- Sits on a servo motor's shaft and drives a toothed belt at 1:1. The driven pulley is plain, so this one has to keep the belt on track.
- Belt: 2GT, 2 mm pitch, 9 mm wide, 36 teeth on each pulley.
- Datum: the motor's flange face. The shaft is 7.97 mm across and ends at 25 mm, with a flat 3.5 mm from its axis over the last 16 mm. The belt's middle runs at 20.25 mm.
- Room: from 11.5 to 29.5 mm.
- Two thin guide discs belong on it, each 25 mm across and 1 mm thick with an 18.1 mm bore. They must not come loose.
- 0.95 N m peak, reversing, 4,500 rpm.
- 5,000 a year.

Guide discs are wider than the teeth, so a one-piece pulley could not come from toothed bar. I turn the body from 2GT bar in 6061-T6 and stake the discs on afterwards.

The toothed part is 10 mm wide, which gives the 9 mm belt 0.5 mm on each side. At each end an 18 mm hub, 1 mm long, centres a disc. A thin lip beyond it is spread to 19 mm and traps the disc's 18.1 mm bore. Over the lips the pulley is 12.8 mm long and spans 13.9 to 26.7 mm from the flange, inside the room given.

The bore is 8 mm. A radial M4 hole, centred on a groove, leads a 6 mm set screw to the shaft's flat; the screw's top stays 0.9 mm below the grooves' floor, clear of the belt.

The model, in build123d:

```python
"""Motor pulley. A lip at each end is staked over a guide disc, and is drawn as staked.

z = 0 is the belt's middle, 20.25 mm from the motor's flange face; z runs along the shaft, away from the motor.
"""

from math import pi, radians, tan
from build123d import *

EDGE = 0.3
DRILL_POINT = 140
TEETH = 36
BELT_PITCH = 2
CORD_HEIGHT = 0.254
PULLEY_D = TEETH * BELT_PITCH / pi - 2 * CORD_HEIGHT
TOOTH_H, TOOTH_TIP_R, TOOTH_FLANK_R, TOOTH_OFFSET, TOOTH_ROOT_R = 0.75, 0.555, 1, 0.4, 0.15  # the standard 2GT tooth
GROOVE_PLAY = 0.02  # all round the belt's tooth
PULLEY_BORE = 8
SET_SCREW_D = 4
SET_MOUTH_D, SET_MOUTH_DEPTH = 4.2, 1.2  # thread and screw end below the grooves' floor, out of the belt's reach
MOTOR_PULLEY_W = 10
FLANGE_T = 1
HUB_D = 18
STAKE_D, STAKE_BORE, STAKE_H = 19, 16.4, 0.4
CUT = Mode.SUBTRACT
STANDING = (Align.CENTER, Align.CENTER, Align.MIN)


def round_step(d, z0, z1, mode=Mode.ADD):
    with Locations((0, 0, z0)):
        Cylinder(d / 2, z1 - z0, align=STANDING, mode=mode)


def rims(builder, *circles):
    """The round edges about the z axis at each (diameter, z)."""
    return [e for e in builder.edges().filter_by(GeomType.CIRCLE) for d, z in circles
            if abs(2 * e.radius - d) < 1e-3 and (e.arc_center - Vector(0, 0, z)).length < 1e-3]


def corners_on(sketch, d):
    """The corners of a sketch that lie on the circle d."""
    return [v for v in sketch.vertices() if abs(2 * Vector(v).length - d) < 1e-3]


def half_section(*points):
    """A sketch to revolve about z, from (diameter, z) corners."""
    with BuildSketch(Plane.XZ) as section:
        Polygon(*[(d / 2, z) for d, z in points], align=None)
    return section.sketch


def drill_tip(d):
    return d / 2 / tan(radians(DRILL_POINT / 2))


def blind_hole(d, depth, drill, drill_depth, mouth=EDGE):
    """A drilled hole below z = 0, opened to d by tap or reamer, with a chamfered mouth."""
    with BuildPart() as hole:
        revolve(half_section((0, 0), (drill, 0), (drill, -drill_depth), (0, -drill_depth - drill_tip(drill))), Axis.Z)
        round_step(d, -depth, 0)
        if mouth:
            revolve(half_section((0, 0), (d + 2 * mouth, 0), (0, -d / 2 - mouth)), Axis.Z)
    return hole.part


def drilled(d, depth, mouth=EDGE):
    return blind_hole(d, depth, d, depth, mouth)


def sink(tool, points, outward):
    """Cuts the tool into a face at each point."""
    with Locations(*[Plane(origin=p, z_dir=outward) for p in points]):
        add(tool, mode=CUT)


def ring(d, bore, length, edge=0.0):
    with BuildPart() as part:
        round_step(d, 0, length)
        round_step(bore, 0, length, CUT)
        if edge:
            chamfer(part.edges().filter_by(GeomType.CIRCLE), edge)
    return part.part


def belt_tooth(play=0.0):
    """One tooth, from the belt's land at x = 0 toward -x; with play, the pulley's groove."""
    flank_centre, tip_centre = Vector(0, -TOOTH_OFFSET), Vector(TOOTH_TIP_R - TOOTH_H, 0)
    flank_r = TOOTH_FLANK_R + play
    half, blend = flank_r - TOOTH_OFFSET, flank_centre + (tip_centre - flank_centre).normalized() * flank_r
    with BuildSketch() as tooth:
        with BuildLine():
            RadiusArc(blend, (0, half), flank_r)
            Polyline((0, half), (CORD_HEIGHT, half), (CORD_HEIGHT, -half), (0, -half))
            RadiusArc((0, -half), (blend.X, -blend.Y), flank_r)
            ThreePointArc((blend.X, -blend.Y), (-TOOTH_H - play, 0), blend)
        make_face()
    return tooth.sketch


def pulley_profile():
    with BuildSketch() as profile:
        Circle(PULLEY_D / 2)
        with PolarLocations(PULLEY_D / 2, TEETH):
            add(belt_tooth(GROOVE_PLAY), mode=CUT)
        fillet(corners_on(profile, PULLEY_D), TOOTH_ROOT_R)
    return profile.sketch


def toothed_wheel(width):
    """Pulley body about z = 0; the set screw's hole is centred on a groove, and its mouth ends in the two next ones."""
    top = [(0, PULLEY_D / 2, 0)]
    with BuildPart() as wheel:
        extrude(pulley_profile(), width / 2, both=True)
        sink(drilled(SET_SCREW_D, PULLEY_D / 2, mouth=0), top, (0, 1, 0))
        sink(drilled(SET_MOUTH_D, SET_MOUTH_DEPTH, mouth=0), top, (0, 1, 0))
    return wheel.part


lip_d = STAKE_D
lip_h = STAKE_H

half = MOTOR_PULLEY_W / 2
face = half + FLANGE_T
with BuildPart() as pulley:
    add(toothed_wheel(MOTOR_PULLEY_W))
    with Locations(Plane.XY, Plane.YX):
        round_step(HUB_D, half, face)
        with Locations((0, 0, face)):
            add(ring(lip_d, STAKE_BORE, lip_h))
    round_step(PULLEY_BORE, -face, face, CUT)
    chamfer(rims(pulley, (PULLEY_BORE, -face), (PULLEY_BORE, face)), EDGE)

result = pulley.part
```
